Between the earthed drive and the live contact stem of each pole we need an insulating link. It pushes with 3,100 N when closed, and pulls the contacts apart on opening.

Datum is the lower end of a steel spring housing, 58 mm across and 60 mm high, with a shallow waist. It is earthed, and its lower end must stay open for springs and a nut. On the same axis above it stands a live steel stud, 20 mm thick and waisted too. The stud begins at 95 mm, and from 120 mm up a spanner must reach it. Both can be embedded.

The link moves 11 mm inside a resin sleeve of 108 mm bore, and cooling air has to rise past it.

Voltage is 12 kV, tested with 42 kV for a minute and 75 kV impulse. I want at least 20 mm of surface path per kV, which is 240 mm. Indoor air with some dust. We need 3,000 a year for 1,000 breakers.

Epoxy cast round both steel pieces insulates and joins them in one step, without screws or glue. The resin fills their waists, which hold when the rod pulls.

Between housing and stud lie 35 mm of solid resin, so the impulse stresses it with 75/35 = 2.1 kV/mm on average. At the stud's rounded edge it is roughly three to four times that, 6 to 9 kV/mm; cast epoxy without voids stands about 15. The closing force is highest under the stud's end: 3,100/(π x 10²) = 10 MPa, in compression.

The surface needs more length than the height offers. Four sheds, 84 mm across on a 36 mm core, give about 50 mm of path each. With the skirt over the housing the path from stud to housing comes to about 300 mm, against the 240 asked. The sheds leave 12 mm all round for the rising air.

Each shed thins from 8 mm at the root to 4 mm at the tip, so that the two mould halves, which part along the axis, come off. The skirt is 7 mm thick and leaves the housing's lowest 15 mm bare. The resin ends at 120 mm, where the spanner's room begins.

CAD program (build123d, mm):

```python
"""Insulating rod. The brief's datum, the housing's lower end, lies at z = 121."""

from functools import cache
from build123d import *

HOUSING_Z = 121
HOUSING_TOP = 181
HOUSING_D = 58
ROD_TOP = 241
STUD_ROOT = 216
CUT = Mode.SUBTRACT
WAYS = {"x": (1, 0, 0), "y": (0, 1, 0), "z": (0, 0, 1), "-x": (-1, 0, 0), "-y": (0, -1, 0), "-z": (0, 0, -1)}


def outline(corners):
    """A polygon. A third number rounds its corner."""
    with BuildSketch() as sketch:
        ordered = corners if sum(a[0] * b[1] - a[1] * b[0] for a, b in zip(corners, [*corners[1:], corners[0]])) > 0 else corners[::-1]
        Polygon(*[corner[:2] for corner in ordered], align=None)
        for u, v, *radius in corners:
            if radius and radius[0]:
                fillet(sketch.vertices().sort_by_distance((u, v, 0))[0], radius[0])
    return sketch.sketch


def turn(axis, profile, mode=Mode.ADD):
    """Revolves corners (radius, place along the axis) about that axis."""
    plane = {"x": Plane.YX, "y": Plane.XY, "z": Plane.XZ}[axis]
    revolve(plane * outline(profile), Axis((0, 0, 0), WAYS[axis]), mode=mode)


HOUSING_PROFILE = [(0, HOUSING_Z), (HOUSING_D / 2, HOUSING_Z), (HOUSING_D / 2, 156), (HOUSING_D / 2 - 1.5, 156), (HOUSING_D / 2 - 1.5, 166), (HOUSING_D / 2, 166),
                   (HOUSING_D / 2, HOUSING_TOP, 5), (0, HOUSING_TOP)]
STUD_ANCHOR = [(0, STUD_ROOT), (10, STUD_ROOT, 4), (10, STUD_ROOT + 7), (7.5, STUD_ROOT + 12), (7.5, STUD_ROOT + 17), (10, STUD_ROOT + 22)]


@cache
def make_insulating_rod():
    core, shed, skirt = 18, 42, HOUSING_D / 2 + 7
    sheds = [corner for z in (198, 210, 222, 234) for corner in ((core, z - 4), (shed, z - 2, 1.5), (shed, z + 2, 1.5), (core, z + 4))]
    with BuildPart() as rod:
        turn("z", [(0, 136), (skirt, 136, 2), (skirt, HOUSING_TOP + 6, 6), (core, HOUSING_TOP + 9), *sheds, (core, ROD_TOP, 2), (0, ROD_TOP)])
        turn("z", HOUSING_PROFILE, CUT)
        turn("z", [*STUD_ANCHOR, (10, ROD_TOP), (0, ROD_TOP)], CUT)
    return rod.part


result = make_insulating_rod()
```
